- Job: top end of an assistant's upright handle on a walking exoskeleton. It holds a halt button under the thumb and stops the hand from sliding off.
- Datum: top end of the rubber grip, 29 mm across, on the tube's axis.
- Tube: 22 mm outside, 19 mm inside; it rises 26 mm above the datum.
- Button: M12 × 0.75 thread, 14 mm flange 1.5 mm thick, 3.5 mm high in all, 18 mm deep below its seat. Its nut is 14 mm across flats and 2 mm thick. The lead runs down inside the tube.
- Load: a hand sliding upward, 300 N; thumb pressure on the button.
- Indoor use, wiped clean, often gripped.
- 120 a year.

The head has to join a tube, a button and a hand in one piece, and 120 a year don't pay for a mould. Sintered PA12 gives the flared outside and the stepped bore without tooling.

The button sets the height. Its seat is 45 mm above the grip, so its 18 mm body ends at 27 mm, 1 mm clear of the tube. Below the seat is a 4 mm wall for the nut to clamp. The 20 mm bore under that wall passes the nut, which is 16.2 mm over its corners. A 16 mm recess sinks most of the button's flange into the sloping top and leaves the button proud for the thumb.

A 22.3 mm socket, 26 mm deep, takes the tube and is glued. Over about 1,800 mm², 300 N is only 0.17 MPa. The sides are 34 mm apart, which leaves nearly 6 mm beside the tube. Fore and aft the head flares to 45 mm, well over the grip, so the hand meets a stop. All outer edges above the base are rounded by 4 mm.

The part in CadQuery (millimetres):

```python
"""Handle head."""

import cadquery as cq

HANDLE_D = 22
HANDLE_Z = (166, 312)
GRIP_Z = (214, 286)
HEAD_TOP = 335
BUTTON_D = 12
BUTTON_Z = 331
BUTTON_WALL = 4


def rod(d, z0, z1):
    return cq.Workplane("XY", origin=(0, 0, z0)).circle(d / 2).extrude(z1 - z0)


height, seat = HEAD_TOP - GRIP_Z[1], BUTTON_Z - GRIP_Z[1]
result = (
    cq.Workplane("YZ", origin=(-17, 0, 0))
    .polyline([(-16, 0), (16, 0), (19, 14), (27, height), (-18, height - 4), (-26, 16)])
    .close()
    .extrude(34)
    .edges("not <Z")
    .fillet(4)
    .cut(rod(HANDLE_D + 0.3, 0, HANDLE_Z[1] - GRIP_Z[1]))
    .cut(rod(HANDLE_D - 2, 0, seat - BUTTON_WALL))  # the button and its nut
    .cut(rod(BUTTON_D + 0.3, 0, seat))
    .cut(rod(BUTTON_D + 4, seat, height))
)
```
